- The table of a welded stand that carries a palletizing robot. Datum: the robot's turning axis; angles from x.
- Robot: eight feet, 72 across, on an 800 mm circle at 67.5° and 82.5°, and so on every 90°. Each takes an M24 through-bolt with a nut below.
- Two locating sleeves of 40 mm, at 67.5° and 247.5°, reach 8 mm below the feet.
- Below, welded on: end plates at y = ±735 to ±750, side plates at about x = ±530, and 15 mm ribs centred on y = ±102 and ±440.
- An air swivel, 157 across, must come out downward on the axis. Its carrier plate hangs on four M8 at (±100, ±60).
- Load: about 23 kN m overturning.
- 600 a year.

Welding will pull any plate out of flat, so the robot's seats have to be made last. The table is S235, 1,100 × 1,500 × 25, laser-cut with a 164 mm hole that lets the swivel through.

Once the stand is welded, eight round seats of 84 mm are milled 2 mm deep in one plane, and the two sleeve pockets with them. Only the seats are machined, not the whole table. The 26 mm bolt holes and the four M8 threads are then drilled in a jig. Six 10 mm holes hold the weldment on the machine.

The hardest-pulled bolt takes 4 × 23,000 / (8 × 0.8) = 14.4 kN. The farthest bolt is 63 mm from the face of its rib; there a strip 100 wide and 25 thick sees about 87 MPa.

The part in CadQuery (millimetres):

```python
"""Pedestal top."""

import math
import cadquery as cq


def ring(d, angles):
    return [(d / 2 * math.cos(math.radians(a)), d / 2 * math.sin(math.radians(a))) for a in angles]


def evenly(count, first=0):
    return [first + 360 * k / count for k in range(count)]


LEAD_IN = 1
TOOLING_D = 10  # holes by which the weldment is screwed to the machine's table
BASE_TURN = 30
TOP_W, TOP_L, TOP_T = 1100, 1500, 25
CORNER_R = 8
SEAT_D, SEAT_DEPTH, ANCHOR_BOLT_D = 84, 2, 26  # seats of the robot's feet; hole of its bolts
HATCH_D = 164
HATCH_SCREW_D = 8
HATCH_SCREWS = [(x, y) for x in (-100, 100) for y in (-60, 60)]
BOLT_CIRCLE = 800
BOLT_ANGLES = [a + b for a in evenly(4, 45) for b in (-7.5, 7.5)]
SLEEVE_D, SLEEVE_DEPTH, SLEEVE_ANGLES = 40, 8, BOLT_ANGLES[::4]  # two guide sleeves locate the base

SEAT_Z = TOP_T - SEAT_DEPTH
FEET = ring(BOLT_CIRCLE, [a + BASE_TURN for a in BOLT_ANGLES])
SLEEVES = ring(BOLT_CIRCLE, [a + BASE_TURN for a in SLEEVE_ANGLES])

# plate with the hatch, tooling holes, seats and hatch screws
top = (
    cq.Workplane("XY")
    .box(TOP_W, TOP_L, TOP_T, centered=(True, True, False))
    .edges("|Z")
    .fillet(CORNER_R)
    .faces(">Z")
    .workplane(origin=(0, 0, TOP_T))
    .hole(HATCH_D)
    .pushPoints(ring(560, evenly(6)))
    .hole(TOOLING_D)
    .pushPoints(FEET)
    .cboreHole(ANCHOR_BOLT_D, SEAT_D, SEAT_DEPTH)
    .pushPoints(HATCH_SCREWS)
    .hole(HATCH_SCREW_D)
)

# seats of the guide sleeves, with a lead-in
top = (
    top.copyWorkplane(cq.Workplane("XY", origin=(0, 0, SEAT_Z)))
    .pushPoints(SLEEVES)
    .circle(SLEEVE_D / 2)
    .cutBlind(-SLEEVE_DEPTH)
    .edges("%CIRCLE")
    .filter(lambda e: abs(e.radius() - SLEEVE_D / 2) < 0.01 and abs(e.Center().z - SEAT_Z) < 0.01)
    .chamfer(LEAD_IN)
)

result = top
```
